Two of these rockers go into each robot base, 2,000 a year. Each carries a drive wheel ahead of its pivot and a castor behind. Measure from the floor under the axle, y rearward, x from the rocker's middle.

- Pivot at y 80, z 100: two flanged bushes, 20 mm outside, 10 long, pressed in from both sides; flanges 24 × 2.
- Axle at y 0, z 82.5: 15 mm, with level flats 12 apart. A cap clamps it from below with four M5 screws at x ±6.5, y ±12.5.
- Castor shoe, top face z 101: M6 at y 120 and 160, M5 at y 140.
- Spring, 20 mm outside, standing at y −48 with its foot at z 98.4, pressing with 39 N.
- Buffers, 15 mm across, above: y −48, z 111 and y 140, z 120. Allow at least 4° of swing each way.

The frame lies at x −21 and the tyre at x 27. Worst loads: tyre 300 N at x 49.5; castor 270 N at x −32, y 155. Floors are wet-mopped.

A rocker with a pressed bore, a clamped axle and a spring seat needs accurate faces at several heights. I mill it from 6061-T6 flat bar, 25 mm wide, and anodise it against the wet.

The axle lies in a channel 15.1 wide, open below. The channel is 11.5 deep for flats 12 apart, so the axle stands 0.5 proud and the cap grips it before it touches the rocker. The M5 threads beside it are 12 deep.

Around the 20 mm bore the boss has a radius of 14. The tail is 13 high, between the shoe at z 101 and the top at z 114, which leaves 6 mm under the buffer. The castor bends its root with 270 N × 56 mm / 704 mm³ = 21 MPa.

A pocket 21 across and 2 deep keeps the spring's foot in place, and its floor also meets the front buffer. The rocker swings 5.3° until its nose meets the front buffer, and 5.0° the other way until its tail meets the rear one.

CAD program (build123d, mm):

```python
"""Suspension arm. The rocker, about the floor under its axle, which lies in a channel of the underside; the spring stands in the nose, and the castor's shoe bears under the tail."""

import math
from build123d import *

SIDES = (-1, 1)
ON_END = (Align.CENTER, Align.CENTER, Align.MIN)
HANGING = (Align.CENTER, Align.CENTER, Align.MAX)


def corners(x, y, about=(0, 0)):
    return [(about[0] + s * x, about[1] + e * y) for s in SIDES for e in SIDES]


TYRE_R = 82.5
CASTER_Y = 140
CASTER_H = 95
CASTER_HOLES = (32, 20)
PIVOT_Y, PIVOT_Z = 80, 100
ARM_W = 25
ARM_BOSS_R = 14
ARM_NOSE, ARM_TAIL, ARM_UNDER, NOSE_TOP, TAIL_TOP = -62, 168, TYRE_R - 5.5, 100.4, PIVOT_Z + ARM_BOSS_R
SHOE_T = 6
SHOE_TOP = CASTER_H + SHOE_T
BUSH_D = 20
CLAMP_HOLES = corners(6.5, 12.5)
CLAMP_TAP = 12
BUFFER_D = 15
PILLAR_Y = -48
ARM_SPRING = (20, 1.6, 14.5, 135)
SPRING_SEAT_D, SPRING_SEAT_DEPTH = ARM_SPRING[0] + 1, 2  # pocket in the nose, whose floor also meets the buffer
BEARING_BORE = 15
AXLE_FLATS = 12


def side_view(x=0):
    return Plane.YZ.offset(x)


CHANNEL_W = BEARING_BORE + 0.1
TAIL_HOLES = [(CASTER_Y - CASTER_HOLES[1], 6), (CASTER_Y, 5), (CASTER_Y + CASTER_HOLES[1], 6)]  # y, thread


def arm_profile():
    """The rocker from the side, in the product's y and z."""
    flanks = [(PIVOT_Y + ARM_BOSS_R * math.cos(a), PIVOT_Z + ARM_BOSS_R * math.sin(a)) for a in map(math.radians, (279, 300, 320))]
    knees = [(24, ARM_UNDER), (PIVOT_Y + ARM_BOSS_R + 5, SHOE_TOP), (PIVOT_Y - ARM_BOSS_R, TAIL_TOP), (PILLAR_Y + BUFFER_D, NOSE_TOP)]
    with BuildSketch() as profile:
        with BuildLine():
            Polyline(flanks[2], knees[1], (ARM_TAIL, SHOE_TOP), (ARM_TAIL, TAIL_TOP), *knees[2:], (ARM_NOSE, NOSE_TOP), (ARM_NOSE, NOSE_TOP - 12), (-22, ARM_UNDER), knees[0], flanks[0])
            ThreePointArc(*flanks)
        make_face()
        fillet([profile.vertices().sort_by_distance(knee)[0] for knee in knees], 8.5)
        fillet([v for v in profile.vertices() if min(abs(v.X - ARM_NOSE), abs(v.X - ARM_TAIL)) < 0.01], 2)
        with Locations((PIVOT_Y, PIVOT_Z)):
            Circle(BUSH_D / 2, mode=Mode.SUBTRACT)
    return profile.sketch.face()


with BuildPart() as arm:
    extrude(side_view() * arm_profile(), amount=ARM_W / 2, both=True)
    chamfer([e for e in arm.edges().filter_by(GeomType.CIRCLE) if abs(e.radius - BUSH_D / 2) < 0.01], 0.5)
    with Locations((0, 0, TYRE_R + AXLE_FLATS / 2)):
        Box(ARM_W, CHANNEL_W, AXLE_FLATS, align=HANGING, mode=Mode.SUBTRACT)
    with Locations(*[(x, y, ARM_UNDER) for x, y in CLAMP_HOLES]):
        Cylinder(5 / 2, CLAMP_TAP, align=ON_END, mode=Mode.SUBTRACT)
        Cylinder(4.2 / 2, CLAMP_TAP + 3, align=ON_END, mode=Mode.SUBTRACT)
    for y, d in TAIL_HOLES:
        with Locations((0, y, SHOE_TOP)):
            Hole(d / 2)
    with Locations((0, PILLAR_Y, NOSE_TOP)):
        Hole(SPRING_SEAT_D / 2, SPRING_SEAT_DEPTH)

result = arm.part
```
